At the tip of a box-shaped boom two upright plates carry on alone, and their upper edges need tying together. Their outer faces are 264 mm apart. Taking the end of the boom's top plate as zero, their edges run on level with the underside of that 9.5 mm plate. A lever turns between them on a pin 110 mm ahead and 90 mm below the edges, and sweeps a radius of 72 mm. A forearm is hinged 470 mm ahead, and its cheeks fill a radius of 85 mm. The forearm's 7 kN hangs 355 mm to one side. The work is outdoors and wet; 60 are built a year.

The forearm hangs off-centre and twists the nose with 7 kN × 0.355 m = 2.5 kN m. Two separate plates would lean over together under that. The space between them must stay open below for the lever, so the tie goes on top.

A flat plate does it: 280 × 300 mm, laser cut from 9.53 mm S355, the thickness of the top plate it butts against, so the joint has no step. At 280 mm it stands 8 mm proud of each upright, a ledge on which a fillet weld can run from outside.

The lever passes 18 mm beneath, so the cover needs no cut-out. It stops 85 mm short of the forearm's cheeks, which leaves the hinge free to move and open to view. With no folds or holes, the part is one cut rectangle.

CAD program (CadQuery, mm):

```python
"""Nose cover.

y runs along the boom from the pivot at its foot, so the end of the top plate, the brief's zero, lies at y = 2480.
The uprights' upper edges lie at z = 0.
"""

import cadquery as cq

T8 = 7.94
T10 = 9.53
BOOM_IN = 132
BOX_END = 2480

BOOM_OUT = BOOM_IN + T8


def make_nose_cover():
    return (
        cq.Workplane("XY", origin=(0, BOX_END, 0))
        .rect(2 * BOOM_OUT, 2780 - BOX_END, centered=(True, False))
        .extrude(T10)
    )


result = make_nose_cover()
```
